A round floor robot has a bumper round its front half that moves 4 mm straight back. This piece closes the bumper from below and guides it. Origin on the floor at the robot's centre; y ahead, z up; mm.

- Bumper shell above: outer radius 145, inner 142.5, lower edge z 21. Its ends lie at y = 9.6 where x = 130.5, and slant back 30°. Four lugs for 2.6 screws, radius 139.3, at 36°, 68°, 112° and 144°.
- Fixed guide posts, diameter 5.4, at (±34, 112), between faces at z 18.8 and 21.3. They are put in from below and screwed fast once the bumper has slid on from ahead.
- At each side the body offers a notch, floor z 18.8, roof z 21, from x = 127.5 outward, y 7.5 to 42. It must hold the bumper's end down.
- Floor clearance at least 14.
- Hitting a wall puts 85 N on each post.
- Yearly need: 100,000.

The load and the sliding fit set the shape. Two tongues, 13 wide and 2 thick, reach in to the posts. Each has a slot 5.7 wide and 9.4 long, so a 5.4 post allows exactly 4.0 of travel. At 85 N the slot's end bears 85 / (5.4 × 2) = 7.9 MPa, well within ABS.

At each end a tab, 10 wide and 1.7 thick, enters the notch with 0.2 below it and 0.3 above. Without the tabs the long ends would be free to lift. Their tips are bevelled to lead in as the bumper slides on.

The ring is about 2.4 thick, 4 along its top, and ends at z 15. A lip in five lengths stands 1.5 up inside the shell, with 0.2 of clearance, and lines up the two outer faces. Four pads take the screws.

It is injection moulded and parted at the seam. The tabs' sides lean 3°, because the steel shuts off there.

The part in FreeCAD (millimetres):

```python
"""Bumper lower cover."""

import FreeCAD as App
import Part
from FreeCAD import Vector
from math import atan2, cos, degrees, radians, sin, tan

R_BODY = 145
R_RIM = 130.5
Z_SKIRT = 15
Z_SEAM = 21
WALL = 2.5
BUMPER_END_Y = 10
END_SLANT = 30
OPEN_Y = 60
CLEAR = 3
BOSS = 5.8

ORIGIN, UP = Vector(0, 0, 0), Vector(0, 0, 1)


def both(*spots):
    """Each spot on the right, then each on the left."""
    return [*spots, *[(-x, y) for x, y in spots]]


def polar(r, angle, about=(0, 0)):
    return about[0] + r * cos(radians(angle)), about[1] + r * sin(radians(angle))


BUMP, TONGUES, TONGUE_W, Z_TONGUE, SLEEVE_D = 4, both((34, 112)), 13, 19, 5.4
END_TAB_X, END_TAB_Y, END_TAB_W, END_TAB_PLAY = 131, 20, 10, 0.3  # a tab holds each end of the bumper down under the housing's wall
SKIRT_SCREWS = both(polar(139.3, 68), polar(139.3, 36))


def outline(points):
    """A closed polygon."""
    return Part.Face(Part.makePolygon([*points, points[0]]))


def link(a, b, w, z0, z1):
    """A bar with round ends about a and b."""
    a, b = Vector(a[0], a[1], z0), Vector(b[0], b[1], z0)
    along = (b - a).normalize() * (w / 2)
    side = Vector(-along.y, along.x, 0)
    wire = Part.Wire([
        Part.Arc(a + side, a - along, a - side).toShape(),
        Part.LineSegment(a - side, b - side).toShape(),
        Part.Arc(b - side, b + along, b + side).toShape(),
        Part.LineSegment(b + side, a + side).toShape(),
    ])
    return Part.Face(wire).extrude(Vector(0, 0, z1 - z0))


def spun(profile, start=0, arc=360):
    """A profile of (radius, z) revolved about z."""
    face = outline([Vector(r, 0, z) for r, z in profile])
    face.rotate(ORIGIN, UP, start)
    return face.revolve(ORIGIN, UP, arc)


def pair(shape):
    """The shape and its mirror image on the left."""
    return [shape, shape.mirror(ORIGIN, Vector(1, 0, 0))]


def front_half(end_y, z0, z1, draft):
    """The front half in plan, up to the slanted ends, which draw in toward z1."""
    y = lambda x: end_y - (x - R_RIM) * tan(radians(END_SLANT))
    points = [(160, y(160)), (120, y(120)), (-120, y(120)), (-160, y(160)), (-160, 170), (160, 170)]
    shift = abs(z1 - z0) * tan(radians(draft)) / cos(radians(END_SLANT))
    return outline([Vector(px, py, z0) for px, py in points]).extrude(Vector(0, shift, z1 - z0))


R_WALL = R_BODY - WALL


def skirt_lugs(grow=0):
    return [link(at, polar(R_WALL - 1.4, degrees(atan2(at[1], at[0]))), BOSS + 2 * grow, Z_TONGUE, Z_SEAM) for at in SKIRT_SCREWS]


def end_tab_blank():
    """Up to the seam; its sides lean 3 degrees, since the mould shuts off there."""
    lean = (Z_SEAM - Z_TONGUE) * tan(radians(3))
    x0, x1 = END_TAB_X, R_WALL - 1.5
    y0, y1 = END_TAB_Y - END_TAB_W / 2, END_TAB_Y + END_TAB_W / 2
    # a wedge rises along y, so it is drawn lying down and then stood up
    blank = Part.makeWedge(x0 + lean, Z_TONGUE, -y1 + lean, -y1, x0,
                           x1 - lean, Z_SEAM, -y0 - lean, -y0, x1)
    blank.rotate(ORIGIN, Vector(1, 0, 0), 90)
    return blank


def make_bumper_lower_cover():
    section = [(R_WALL + 0.1, Z_SKIRT), (R_BODY - 0.1, Z_SKIRT), (R_BODY, Z_SEAM), (R_WALL - 1.5, Z_SEAM), (R_WALL - 1.5, Z_TONGUE), (R_WALL, Z_TONGUE)]
    lip = [(R_WALL - 1.5, Z_SEAM), (R_WALL - 0.2, Z_SEAM), (R_WALL - 0.2, Z_SEAM + 1.5), (R_WALL - 1.5, Z_SEAM + 1.5)]
    top = Z_SEAM - END_TAB_PLAY
    tab = [(END_TAB_X, Z_TONGUE + 0.5), (END_TAB_X + 1, Z_TONGUE), (R_WALL, Z_TONGUE), (R_WALL, top), (END_TAB_X + 1, top), (END_TAB_X, top - 0.5)]  # with a lead-in at its tip

    skirt = spun(section, start=-30, arc=240).common(front_half(BUMPER_END_Y - 0.4, Z_SEAM, 10, 0.6))

    # end tabs, lip, screw pads and the two slotted tongues
    tab = outline([Vector(x, 0, z) for x, z in tab]).extrude(Vector(0, OPEN_Y, 0))
    added = pair(end_tab_blank().common(tab))
    added += [spun(lip, start=start, arc=arc) for start, arc in ((5, 28), (39, 26), (71, 38), (115, 26), (147, 28))]
    within = Part.makeCylinder(R_WALL, Z_SEAM - Z_TONGUE, Vector(0, 0, Z_TONGUE))
    tongues = [link((x, y), (x, 160), TONGUE_W, Z_TONGUE, Z_SEAM) for x, y in TONGUES]
    added += [pad.common(within) for pad in tongues + skirt_lugs(0.4)]
    part = skirt.multiFuse(added).removeSplitter()

    holes = [link((x, y + 0.15), (x, y + BUMP - 0.15), SLEEVE_D + 0.3, Z_TONGUE, Z_SEAM) for x, y in TONGUES]
    holes += [Part.makeCylinder(CLEAR / 2, Z_SEAM - Z_TONGUE, Vector(x, y, Z_TONGUE)) for x, y in SKIRT_SCREWS]
    return part.cut(holes).removeSplitter()


result = make_bumper_lower_cover()
Part.show(result)
```
